This part is the face with which a vacuum gripper touches cartons. It seals on the board and forms separate suction cells, so that uncovered ones do not spoil the rest.
- Glued to a flat seat, 300 x 130 mm.
- The seat has 95 places in seven rows 17 mm apart, alternately 14 and 13 to a row at 20 mm pitch, centred on the seat. At 85 of them air is drawn through a small hole. At ten there are screw heads up to 9.5 mm across, which must be reached with a key from the carton's side.
- With 36 cells covered the vacuum is 365 mbar, and the pull must then be at least 178 N.
- Carton tops are uneven by up to 6 mm.
- Dusty indoor air; a wearing part, to be cheap to replace. 200 a year for new grippers.

The pull sets the cell. 178 N over 36 cells at 0.0365 MPa asks 135 mm² each, a hole of 13.1 mm. I take 14.5 mm: 36 x 165 x 0.0365 = 217 N. The closest holes, 19.7 mm apart on the diagonal, keep a wall of 5.2 mm between them to seal on.

The screw places get the same hole, which clears a 9.5 mm head and its key. One hole size also makes the pattern alike from either face, so the sheet cannot be glued on the wrong way round.

Soft foam 20 mm thick takes up 6 mm of unevenness with a squeeze of under a third. The outline fills the seat, with 10 mm corners.

It is cut by laser from self-adhesive sheet. That needs no die, and a spare is one more sheet on the same program.

CAD program (FreeCAD, mm):

```python
"""Suction foam."""

import FreeCAD as App
import Part
from FreeCAD import Vector

FOAM_L, FOAM_W, FOAM_R, FOAM_T = 300, 130, 10, 20
CELL_D = 14.5
CELL_PITCH, ROW_PITCH, ROW_LENGTHS = 20, 17, (14, 13, 14, 13, 14, 13, 14)  # staggered rows, alike from either face
ROWS = [(k - (len(ROW_LENGTHS) - 1) / 2) * ROW_PITCH for k in range(len(ROW_LENGTHS))]
GRID = [((i - (count - 1) / 2) * CELL_PITCH, y) for count, y in zip(ROW_LENGTHS, ROWS) for i in range(count)]

foam = Part.makeBox(FOAM_L, FOAM_W, FOAM_T, Vector(-FOAM_L / 2, -FOAM_W / 2, 0))
corners = [e for e in foam.Edges if abs(e.CenterOfMass.z - FOAM_T / 2) < 1e-6]
foam = foam.makeFillet(FOAM_R, corners)

cells = [Part.makeCylinder(CELL_D / 2, FOAM_T + 2, Vector(x, y, -1)) for x, y in GRID]
foam = foam.cut(cells)

result = foam
Part.show(result)
```
